Under the ankle of a prosthetic foot, two M6 × 25 bolts hold a heel leaf against the main leaf. The heel leaf is hardened 42CrMo4, 36 mm wide and 5 mm thick, with 6.6 mm bolt holes. Its rear end is rounded, which leaves it 34.8 mm wide at the holes' centres. Each step loads it with 1,472 N, about 24 mm behind the bolts, and tries to peel its front end away from the main leaf. The part wanted here goes between the bolt heads and the heel leaf, and must keep that bending from peaking at the holes.

- Bolts: 23 mm apart, heads 10 mm across.
- The heel leaf is flat until 8.3 mm ahead of the bolts' centre line, where it bends away downward.
- The main leaf is 7.7 mm thick; at least 8 mm of each bolt must remain for the thread above it.
- Damp surroundings, covered by a knitted sock.
- 300 a year.

Without support, the bending at the holes would be 1,472 × 0.024 = 35 N·m. The leaf has only 34.8 − 13.2 = 21.6 mm of width left there, so the stress would be 393 MPa before the holes' own stress raising. A plate across the full 36 mm moves the bending forward to solid leaf.

The plate is 16 mm long and centred on the bolts. Its front edge lies 8 mm ahead of them, 0.3 mm short of the bend, so it supports the flat almost up to the bend. The bolts' play in plate and leaf, 0.3 mm in each, can carry the edge 0.3 mm past the start of the bend; the curve has dropped only 0.002 mm there, which does no harm.

The bolt length sets the thickness: 25 − 7.7 − 5 − 4 = 8.3 mm remains for the thread. A 5 mm plate would leave too little.

It is a flat laser-cut blank with two 6.6 mm holes and 4 mm corner radii. Using the leaf's own steel lets both go through hardening, peening and coating together.

CAD program (build123d, mm):

```python
"""Heel clamp. x points forward, and the bolts' centre line is at x = -5; the bolt heads bear on the face at z = 0, and the heel leaf lies on the other."""

from build123d import *

CLEAR = {3: 3.4, 4: 4.3, 5: 5.5, 6: 6.6, 8: 8.4}
HEEL_CLAMP = (16, 36, 4)  # a plate under the bolts' heads keeps the bending away from the holes: length, width, thickness
BLOCK_BOLTS = (-5, 11.5)
KEEL_HOLES = [(BLOCK_BOLTS[0], side * BLOCK_BOLTS[1]) for side in (1, -1)]

length, width, thickness = HEEL_CLAMP
with BuildPart() as part:
    with BuildSketch():
        with Locations((BLOCK_BOLTS[0], 0)):
            RectangleRounded(length, width, thickness)
        with Locations(*KEEL_HOLES):
            Circle(CLEAR[6] / 2, mode=Mode.SUBTRACT)
    extrude(amount=thickness)

result = part.part
```
